- Seats an upright servo motor on a robot's cast aluminium column and closes the oil room below.
- Datum: column's top face, z = 0, on the motor axis.
- Column: bore 140 mm; eight M8 threads on a 166 mm circle, the first at 22.5° from x; face 194 mm across.
- Motor: its face must stand at z = 14, so that its pinion reaches the reducer. Pilot 110 mm, 6 mm long, with its own O-ring; four M8 screws on a 130 mm circle, the first at 45° from x, under the corners of its 126 mm square flange.
- The pinion, 47.5 mm across, passes through the middle.
- The motor weighs 12.4 kg, is 250 mm tall and reacts with 22 N m at peak. The column turns at 152°/s.
- Warm gear oil below, workshop air above.
- Needed: 600 a year.

Everything that matters here is round and concentric, so the ring is turned from both ends and then drilled and tapped in a jig. 6061-T6 expands slightly more than the cast aluminium column: 40 °C of warming takes about 0.012 mm of the pilot's 0.02 mm of play, so it stays free when the oil is warm.

The flange is 186 mm across and 14 mm thick, which puts the motor face at its height. Below it a pilot reaches 11 mm into the column and carries an O-ring groove for a 2 mm cord.

The motor's 130 mm screw circle lies over this pilot, where the metal is 25 mm deep. The M8 threads are 15 mm deep and blind, and their core holes end about 2 mm above the O-ring groove, so no oil path opens. The eight outer holes go straight through.

The loads are small; seats and seals set the shape.

The part in FreeCAD (millimetres):

```python
"""Motor adapter."""

import math

import FreeCAD as App
import Part
from FreeCAD import Vector


def ring(z, pcd, count, start=0):
    angles = [math.radians(start + 360 * k / count) for k in range(count)]
    return [Vector(pcd / 2 * math.cos(a), pcd / 2 * math.sin(a), z) for a in angles]


LEAD = 0.5
FIT = 0.02  # play of a pilot or a keyed seat, taken off the shaft
PITCH = {3: 0.5, 4: 0.7, 5: 0.8, 6: 1, 8: 1.25, 10: 1.5, 12: 1.75, 16: 2, 20: 2.5}
CLEAR = {3: 3.4, 4: 4.5, 5: 5.5, 6: 6.6, 8: 9, 10: 11, 12: 13.5, 20: 22}
RUN_OUT = 3  # pitches of core hole under a blind thread
MAIN_OD, MAIN_PCD = 186, 166
BIG_PILOT, BIG_PCD = 110, 130
HUB_BORE = 140
ADAPTER_T = 14
ADAPTER_SCREWS = 8
ADAPTER_PILOT, ADAPTER_RING, ADAPTER_THREAD = 11, -8, 15


def drill(body, places, d, depth):
    return body.cut([Part.makeCylinder(d / 2, depth, p - Vector(0, 0, depth)) for p in places])


def tap(body, places, d, depth):
    body = drill(body, places, d, depth)
    return drill(body, places, round(d - PITCH[d], 1), depth + RUN_OUT * PITCH[d])


def pilot(d):
    return d - FIT


def turned(profile):
    """Revolves an outline of (radius, height) about z."""
    points = [Vector(r, 0, z) for r, z in profile]
    outline = Part.Face(Part.makePolygon(points + points[:1]))
    return outline.revolve(Vector(0, 0, 0), Vector(0, 0, 1), 360)


def o_ring_groove(body, seat_d, z):
    """For a 2 mm cord, squeezed 20%."""
    return body.cut(turned(tube(seat_d - 3.2, seat_d + 1, z - 1.3, z + 1.3)))


def broken(profile, size=LEAD):
    """A turned outline with its outside corners chamfered."""
    points, out = [Vector(r, z, 0) for r, z in profile], []
    sense = sum(a.cross(b).z for a, b in zip(points, points[1:] + points[:1]))
    for a, p, b in zip(points[-1:] + points[:-1], points, points[1:] + points[:1]):
        u, v = p - a, b - p
        if u.cross(v).z * sense > 0 and abs(u.dot(v)) < 1e-6 and min(u.Length, v.Length) > 2 * size:
            out += [p - u * (size / u.Length), p + v * (size / v.Length)]
        else:
            out.append(p)
    return [(p.x, p.y) for p in out]


def tube(bore, d, start, end):
    return [(bore / 2, start), (d / 2, start), (d / 2, end), (bore / 2, end)]


ADAPTER_PROFILE = broken([
    (BIG_PILOT / 2, -ADAPTER_PILOT),
    (pilot(HUB_BORE) / 2, -ADAPTER_PILOT),
    (pilot(HUB_BORE) / 2, 0),
    (MAIN_OD / 2, 0),
    (MAIN_OD / 2, ADAPTER_T),
    (BIG_PILOT / 2, ADAPTER_T),
])

adapter = turned(ADAPTER_PROFILE)
adapter = o_ring_groove(adapter, HUB_BORE, ADAPTER_RING)
adapter = drill(adapter, ring(ADAPTER_T, MAIN_PCD, ADAPTER_SCREWS, 22.5), CLEAR[8], ADAPTER_T)
adapter = tap(adapter, ring(ADAPTER_T, BIG_PCD, 4, 45), 8, ADAPTER_THREAD)

result = adapter
Part.show(result)
```
